The encoder needs a spindle of its own, 20,000 a year, turning at up to 4,000 rpm.

Measure forward from the seat of the code disc. The disc is glass, 36 mm across with a 10.2 mm bore, read at radius 15.5. It must be centred within 0.005 mm before its glue sets. Two bearings, 10 x 15 x 4, lie at 1.3 to 5.3 mm and 5.8 to 9.8 mm. They are glued on under 10 N of preload, and their outer rings and housing end level with the bearing at 1.3 mm. At 10.3 mm is the face of an Oldham coupling disc, 12.7 mm across, with a slot 3 mm wide and 2.3 mm deep; no backlash is allowed.

Behind the disc's seat, a magnet of 6 x 2.5 mm has to turn 1 mm in front of a Hall chip, whose face is 2 mm from the seat.

Concentricity decides this one, so it is turned from bar: first the journal, then the disc's seat with the part held on that journal. I use 303 stainless because it cuts cleanly, doesn't rust, and hardly draws flux from the magnet.

The journal is 9.98 mm, which leaves a film for the glue in the bearings. It ends at a shoulder of 11.4 mm that touches only the inner ring. Behind that a 19 mm rim carries the disc and stays 0.5 mm clear of the housing.

The disc's pilot is also 9.98 mm. In the 10.2 mm bore that gives 0.11 mm all round to shift the disc while the spindle runs. The pilot stands 1 mm beyond the seat and holds the magnet flush in a 6.1 mm hole, so the chip's gap is 1 mm.

At the other end a tenon, 3.02 mm wide and 2.4 mm high, fits tightly in the coupling's slot.

The part in FreeCAD (millimetres):

```python
"""Encoder hub. The encoder's own spindle.

z runs backward from the motor's mounting face: the disc's seat lies at z = 107.8, and forward is -z.
"""

import FreeCAD as App
import Part
from FreeCAD import Vector

STUB_D = 12
STUB_Z = 91.5
TENON_W, TENON_H, TENON_FIT = 3, 2.4, 0.02  # one on the shaft and one across it on the hub, each tight in its slot of the coupling
COUPLING_L = 5.6
COUPLING_GAP = 0.4
HUB_Z = STUB_Z + COUPLING_L + 2 * COUPLING_GAP - TENON_H
HUB_BEARING, HUB_BEARING_Z, HUB_BEARING_BOND = (10, 15, 4), (98, 102.5), 0.02  # two 6700, bonded against the base's shoulder between them, under a preload of 10 N on the front inner ring
HUB_LANDS = (11.4, 13.8)  # the shoulders for their inner and outer rings
HUB_RIM_D, HUB_RIM_Z, DISC_Z, HUB_END_Z = 19, 107, 107.8, 108.8
POLE_D, POLE_T = 6, 2.5  # the turn counter's magnet


def half_section(*points):
    """The half section of a round piece through points (r, z)."""
    corners = [Vector(r, 0, z) for r, z in points]
    return Part.Face(Part.makePolygon(corners + corners[:1]))


def tenon_flats():
    """What is milled away below z = 0 to leave a tenon along x, with its lead-in."""
    flank = (TENON_W + TENON_FIT) / 2
    points = [(flank - 0.3, 0), (flank, -0.3), (flank, -TENON_H), (STUB_D, -TENON_H), (STUB_D, 0)]
    corners = [Vector(-STUB_D, y, z) for y, z in points]
    flat = Part.Face(Part.makePolygon(corners + corners[:1])).extrude(Vector(2 * STUB_D, 0, 0))
    return Part.makeCompound([flat, flat.mirror(Vector(0, 0, 0), Vector(0, 1, 0))])


HUB_D = HUB_BEARING[0] - HUB_BEARING_BOND
HUB_SHOULDER_Z = HUB_BEARING_Z[1] + HUB_BEARING[2]


def hub_front_line():
    """Journal, shoulder and rim, from the tenon's end."""
    return [(HUB_D / 2 - 0.3, HUB_Z), (HUB_D / 2, HUB_Z + 0.3), (HUB_D / 2, HUB_SHOULDER_Z), (HUB_LANDS[0] / 2, HUB_SHOULDER_Z), (HUB_LANDS[0] / 2, HUB_RIM_Z), (HUB_RIM_D / 2, HUB_RIM_Z), (HUB_RIM_D / 2, DISC_Z)]


def hub_rear_line():
    """The disc's pilot and seat, from the magnet's end."""
    return [(HUB_D / 2 - 0.3, HUB_END_Z), (HUB_D / 2, HUB_END_Z - 0.3), (HUB_D / 2, DISC_Z)]


section = half_section((0, HUB_Z), *hub_front_line(), *hub_rear_line()[::-1], (0, HUB_END_Z))
hub = section.revolve(Vector(0, 0, 0), Vector(0, 0, 1), 360)
hub = hub.cut(Part.makeCylinder(POLE_D / 2 + 0.05, POLE_T, Vector(0, 0, HUB_END_Z - POLE_T)))
turn = App.Rotation(Vector(1, 0, 0), 180) * App.Rotation(Vector(0, 0, 1), 90)
hub = hub.cut(tenon_flats().transformed(App.Placement(Vector(0, 0, HUB_Z), turn).toMatrix()))

result = hub
Part.show(result)
```
